The deck closes the top of a steam steriliser's cabinet and keeps spills off the electrics; 2,000 are needed a year. It covers 570 mm (x) by 630 mm (y) and rests on four corner posts with 14 mm outer radii, M6 screw ports 9 mm from both edges, and faces reaching 33 mm along each side. The side panels end 22 mm below its top.

From its centre, with y to the rear, these rise through it: a 440 mm flange at (0, -45), 52 mm posts at (186.7, 141.7) and (-186.7, -231.7), and 30 mm pipes at (0, 217) and (0, 267). Each needs 3.5 mm of room all round, and a soft skirt reaching 8 mm out from it must land on flat metal. A 44 mm plug sits at (-155, -284). No vessel load reaches the deck, but it is wet and wiped daily.

Constant wetting and wiping call for bare stainless, so the deck is 1.2 mm 304 sheet, laser cut, bent and brushed. No die is needed for its many holes.

Adding 3.5 mm all round gives holes of 447, 59 and 37 mm. The strip between the flange hole and each post hole is 264 - 223.5 - 29.5 = 11 mm wide. The sheet stays flat there, because the skirts seal on it.

Stiffness comes from four rails folded down at the edges. They are 21 mm deep, so they stop 1 mm above the side panels. They are 503 and 563 mm long, which leaves 0.5 mm to each corner post, and slots at their ends let the bends form without tearing. The flat corners run on over the posts and take the screws in 6.6 mm holes. Cut edges are broken by 0.2 mm for the hand that wipes them, except round the slots and at the ends of the bends, which the cabinet's corner caps cover.

The part in FreeCAD (millimetres):

```python
"""Deck. Built upside down, as it lies on the brake."""

import FreeCAD as App
import Part
from FreeCAD import Vector
import math

WIDTH = 570
DEPTH = 630
DECK_T = 1.2
DECK_RAIL = 21
EDGE_BREAK = 0.2  # on the deck's cut edges
UPRIGHT_FACE = 33
UPRIGHT_R = 14
PORT_AT = 9
RAIL_INSET, RELIEF = UPRIGHT_FACE + 0.5, 2
PORT_XY, PORT_D = (-155, -284), 44  # plugged service port in front of the latch post
DECK_GAP = 3.5
VESSEL_Y, FLANGE_Z = -45, 923
BORE = 370
SHELL_T = 2
FLANGE_D = 440
SHELL_R = BORE / 2 + SHELL_T
HEADER_PORT = (90, 820)
HEADER_D = 30
RISERS_AT = (75, 125)
RISER_D = 30
RISER_SEAT = 6
BEAM_ANGLE = 45
POST_R = 264
POST_D = 52
X, Y, Z = Vector(1, 0, 0), Vector(0, 1, 0), Vector(0, 0, 1)
VESSEL = Vector(0, VESSEL_Y, FLANGE_Z)
CLOSURE = App.Placement(VESSEL, App.Rotation(Z, BEAM_ANGLE))
PIVOT, LATCH = CLOSURE.multVec(X * POST_R), CLOSURE.multVec(X * -POST_R)


def radial(bearing, z, r=SHELL_R):
    """A place on the vessel; z points out and x down."""
    return App.Placement(Vector(0, VESSEL_Y, z), App.Rotation(Z, bearing)) * App.Placement(Vector(r, 0, 0), App.Rotation(Y, 90))


HEADER = radial(*HEADER_PORT)
RISERS = [HEADER.multVec(Vector(RISER_SEAT - HEADER_D / 2, 0, z)) for z in RISERS_AT]
THROUGH_DECK = [(VESSEL, FLANGE_D), (PIVOT, POST_D), (LATCH, POST_D)] + [(riser, RISER_D) for riser in RISERS]


def line(a, b):
    return Part.LineSegment(a, b).toShape()


def arc(a, b, c):
    return Part.Arc(a, b, c).toShape()


def flange(length, height, t):
    """A square flange whose outer face is y = 0, with 3 t of the sheet that it rises from.

    It is bent at an inner radius t, along x.
    """
    def p(y, z):
        return Vector(-length / 2, y, z)

    c = math.sqrt(0.5)
    profile = Part.Wire([
        line(p(-3 * t, 0), p(-2 * t, 0)),
        arc(p(-2 * t, 0), p(-2 * t + 2 * t * c, 2 * t - 2 * t * c), p(0, 2 * t)),
        line(p(0, 2 * t), p(0, height)),
        line(p(0, height), p(-t, height)),
        line(p(-t, height), p(-t, 2 * t)),
        arc(p(-t, 2 * t), p(-2 * t + t * c, 2 * t - t * c), p(-2 * t, t)),
        line(p(-2 * t, t), p(-3 * t, t)),
        line(p(-3 * t, t), p(-3 * t, 0)),
    ])
    return Part.Face(profile).extrude(Vector(length, 0, 0))


def notch(span, t):
    """What the floor loses to a rail: the width of the bend, and a round-ended relief slot at each end."""
    inner, outer, r = span / 2, span / 2 + RELIEF, RELIEF / 2
    profile = Part.Wire([
        line(Vector(-outer, 3 * t, 0), Vector(-outer, -3 * t, 0)),
        arc(Vector(-outer, -3 * t, 0), Vector(-inner - r, -3 * t - r, 0), Vector(-inner, -3 * t, 0)),
        line(Vector(-inner, -3 * t, 0), Vector(-inner, -2 * t, 0)),
        line(Vector(-inner, -2 * t, 0), Vector(inner, -2 * t, 0)),
        line(Vector(inner, -2 * t, 0), Vector(inner, -3 * t, 0)),
        arc(Vector(inner, -3 * t, 0), Vector(inner + r, -3 * t - r, 0), Vector(outer, -3 * t, 0)),
        line(Vector(outer, -3 * t, 0), Vector(outer, 3 * t, 0)),
        line(Vector(outer, 3 * t, 0), Vector(-outer, 3 * t, 0)),
    ])
    return Part.Face(profile).extrude(Vector(0, 0, t))


def deburred(sheet, t, size):
    """The sheet's cut edges are brushed to a break of that size on both sides."""
    cut = [face for face in sheet.Faces if 2 * face.Area < 1.2 * t * sum(edge.Length for edge in face.Edges)]  # the faces that are t wide
    return sheet.makeChamfer(size, [edge for face in cut for edge in face.Edges if edge.Length > 4 * t])  # not the short edges: across the sheet's thickness, round the relief slots and at the ends of the bends


RAILS = [
    (App.Placement(Vector(), App.Rotation(Z, a)) * App.Placement(Vector(0, (WIDTH if a % 180 else DEPTH) / 2, 0), App.Rotation()),
     (DEPTH if a % 180 else WIDTH) - 2 * RAIL_INSET)
    for a in (90, 270, 0, 180)
]


def tray(t, height):
    """A floor that reaches over the ends of the four uprights, with a rail folded between each two."""
    floor = Part.makeBox(WIDTH, DEPTH, t, Vector(-WIDTH / 2, -DEPTH / 2, 0))
    floor = floor.makeFillet(UPRIGHT_R, [e for e in floor.Edges if e.BoundBox.ZLength > t / 2])
    cuts = [notch(span, t).transformed(edge.toMatrix()) for edge, span in RAILS]
    for x in (-1, 1):
        for y in (-1, 1):
            cuts.append(Part.makeCylinder(3.3, t, Vector(x * (WIDTH / 2 - PORT_AT), y * (DEPTH / 2 - PORT_AT), 0)))
    for tool in cuts:
        floor = floor.cut(tool)
    rails = [flange(span, height, t).transformed(edge.toMatrix()) for edge, span in RAILS]
    return floor.multiFuse(rails).removeSplitter()


deck = tray(DECK_T, DECK_RAIL)
for (x, y), d in [((place.x, place.y), d + 2 * DECK_GAP) for place, d in THROUGH_DECK] + [(PORT_XY, PORT_D)]:
    deck = deck.cut(Part.makeCylinder(d / 2, DECK_T, Vector(x, -y, 0)))

result = deburred(deck, DECK_T, EDGE_BREAK)
Part.show(result)
```
